Each arm of a spraying drone carries a motor controller in a cover that is open below. This part closes the cover and carries it on a saddle on the arm. Datum: centre of the hole in the saddle where the leads come up, x toward the motor.

- Saddle: a flat deck 40 mm long and 62 mm wide, centred on the datum, with M3 screws from below at (±13, ±27).
- A cable bush stands in the saddle's hole. Its flange is 25 mm across and 1 mm high.
- Cover: 112 × 62 mm with 12 mm corners, centred at x = 22, threaded M3 over the saddle's screws and at (56, ±27).
- A rubber grommet in the cover's motor end must be pressed upward by 0.3 mm.
- Rotor vibration, spray mist and daily washing. We need 1,200 a year.

Everything here lies in one plane, so a flat plate does the job, laser-cut from 3 mm 5052 sheet, tumbled and anodised. A machined tray would add cost and do nothing more.

The plate follows the cover's outline at 112 × 64 mm, which leaves a 1 mm edge on each long side. It runs on 58 mm beyond the saddle toward the motor. There it is held up by the two end screws and presses the grommet home.

All six screw holes are 3.4 mm. Four screws pass through saddle and plate into the cover, so they clamp the whole stack at once; the two at the end hold plate and cover only. The central hole is 26 mm, which clears the bush's flange by 0.5 mm all round. Without it the plate would ride on the flange and not lie flat on the saddle.

CAD program (CadQuery, mm):

```python
"""Controller base. x counts from the motor's axis, which is 136 mm toward the motor from the centre of the saddle's hole; z counts up from the saddle's deck."""

import cadquery as cq

SADDLE_X = -136
SADDLE_PITCH = 26
LEAD_BUSH_FLANGE = (25, 1)
ESC_X = -114
ESC_L = 112
ESC_W = 62
ESC_R = 12
ESC_BASE_T = 3
ESC_SCREW_Y, ESC_END_SCREW_X = 27, -80
CLEAR = {2.5: 2.9, 3: 3.4, 4: 4.5, 5: 5.5, 6: 6.6, 8: 8.4}
SIDES = (-1, 1)
SADDLE_SCREWS = [(SADDLE_X + i * SADDLE_PITCH / 2, j * ESC_SCREW_Y) for i in SIDES for j in SIDES]
ESC_END_SCREWS = [(ESC_END_SCREW_X, j * ESC_SCREW_Y) for j in SIDES]

plate = (
    cq.Workplane("XY")
    .center(ESC_X, 0)
    .rect(ESC_L, ESC_W + 2)
    .extrude(ESC_BASE_T)
    .edges("|Z")
    .fillet(ESC_R)
)
screw_holes = (
    cq.Workplane("XY")
    .pushPoints(SADDLE_SCREWS + ESC_END_SCREWS)
    .circle(CLEAR[3] / 2)
    .extrude(ESC_BASE_T)
)
lead_hole = (
    cq.Workplane("XY")
    .center(SADDLE_X, 0)
    .circle((LEAD_BUSH_FLANGE[0] + 1) / 2)
    .extrude(ESC_BASE_T)
)

result = plate.cut(screw_holes).cut(lead_hole)
```
